Two of these fill the core of a hand-held wire brush drum, one from each end, and carry it on the machine's spindle; 100,000 are needed a year. The spindle is 19.05 mm in diameter, with four 6 mm keys at 90° and 24 mm over opposite keys. From the drum's end face inward, the part has 50 mm before it meets its twin, and a 30 mm washer or shoulder clamps the pair. Around it is a steel tube of 48.8 mm bore with four inward beads in line with the keys: 3 mm radius, crests at radius 22.9 mm, starting 10 mm inside the end face and running on into the twin. It must stay put in the tube without play, pass 8 Nm either way even if one key takes it all, and weigh under 100 g.

A solid plug would be heavy and would sink in the mould, so I use a hub and an outer ring joined by four ribs, moulded in 30% glass-filled nylon. Walls are about 3.6 to 4.5 mm at the end face and thin inward with 0.6° of draft.

Bore and keyways are parallel only from 6 to 22 mm inside the face, at 19.15 and 6.15 mm; elsewhere they open with draft. One key with all 8 Nm on one insert alone presses with 760 N on 2.9 × 16 mm, or 16 MPa.

The ribs stand behind the keyways and also back four grooves for the tube's beads, so torque takes a short path. The body is 48.5 mm across. Eight crush ribs, moulded 49.1 mm over their crests, flatten to about 48.9 mm and take up moulding scatter without machining. They sit over the windows, where the ring can give and the bore keeps its size. The grooves find the beads about 7 mm before the crush ribs bite.

The part in build123d (millimetres):

```python
"""Bore insert."""

import math
from build123d import *

WIDTH = 100  # over the inserts
HOLE_D = 51.2  # in plates and flanges
TUBE_WALL = 1.2
TUBE_BORE = HOLE_D - 2 * TUBE_WALL  # a mandrel sizes it, and swells the tube until it fills the holes
BEAD_R = 3
BEAD_H = 1.5
BEAD_L = 80  # inward beads key the inserts, and find their grooves before the crush ribs bite
BEAD_AXIS_R = TUBE_BORE / 2 - BEAD_H + BEAD_R
BORE_D = 19.15  # wheel bore 19.05 (3/4 inch)
KEYWAYS = 4
KEY_W = 6.15  # slides over a DIN 6885 key, 6 x 6
KEY_R = 12.4
KEY_CORNER = 0.4
HUB_D = 27.5
BOSS_W = 13.5  # the hub's wall round a keyway
BOSS_R = 16.8
BOSS_CORNER = 3
RIB_W = 4.5
RING_BORE = 41
WINDOW_CORNER = 0.5
INSERT_D = 48.5
INSERT_L = WIDTH / 2  # the two butt, and so bear the spindle's end screw
LAND_L = 16  # bore and keyways are parallel here, where their two cores meet
LAND_Z = 14  # its middle, from the end face
CRUSH_RIBS = 8  # over the windows, where the ring gives and the bore keeps its size
FIT_D = TUBE_BORE + 0.1  # as the tube leaves them: a press fit
CRUSH_TIP_R = 24.9  # of their V at the end face; its draft leads them in
CRUSH_W = 3
GROOVE_R = BEAD_R + 0.1
GROOVE_L = BEAD_L / 2 + 0.2
DRAFT = 0.6
crest_d = FIT_D

from_axis = (Align.MIN, Align.CENTER)
with BuildPart() as insert:
    with BuildSketch():
        Circle(INSERT_D / 2)
        with PolarLocations(CRUSH_TIP_R - CRUSH_W / 2, CRUSH_RIBS, 180 / CRUSH_RIBS):
            RegularPolygon(CRUSH_W / 2, 4)
    extrude(amount=INSERT_L, taper=DRAFT)
    with BuildSketch():  # the crush ribs' crests are parallel
        Circle(crest_d / 2)
    extrude(amount=INSERT_L, mode=Mode.INTERSECT)
    with BuildSketch():
        Circle(RING_BORE / 2)  # windows between ring, hub and ribs
        Circle(HUB_D / 2, mode=Mode.SUBTRACT)
        with PolarLocations(0, KEYWAYS):
            RectangleRounded(BOSS_R, BOSS_W, BOSS_CORNER, align=from_axis, mode=Mode.SUBTRACT)
            Rectangle(INSERT_D / 2, RIB_W, align=from_axis, mode=Mode.SUBTRACT)
        offset(amount=-WINDOW_CORNER)
        offset(amount=WINDOW_CORNER)
    extrude(amount=INSERT_L, taper=-DRAFT, mode=Mode.SUBTRACT)
    with BuildSketch(Plane.XY.offset(LAND_Z)) as land:  # bore and keyways
        Circle(BORE_D / 2)
        with PolarLocations(0, KEYWAYS):
            RectangleRounded(KEY_R, KEY_W, KEY_CORNER, align=from_axis)
    extrude(amount=LAND_L / 2, both=True, mode=Mode.SUBTRACT)
    for way in (-1, 1):
        with BuildSketch(Plane((0, 0, LAND_Z + way * LAND_L / 2), x_dir=(1, 0, 0), z_dir=(0, 0, way))):
            add(land.sketch_local)
        extrude(amount=INSERT_L - LAND_Z, taper=-DRAFT, mode=Mode.SUBTRACT)
    with Locations((0, 0, INSERT_L - GROOVE_L / 2)), PolarLocations(BEAD_AXIS_R, KEYWAYS):  # for the beads
        Cone(GROOVE_R, GROOVE_R + GROOVE_L * math.tan(math.radians(DRAFT)), GROOVE_L, mode=Mode.SUBTRACT)

result = insert.part
```
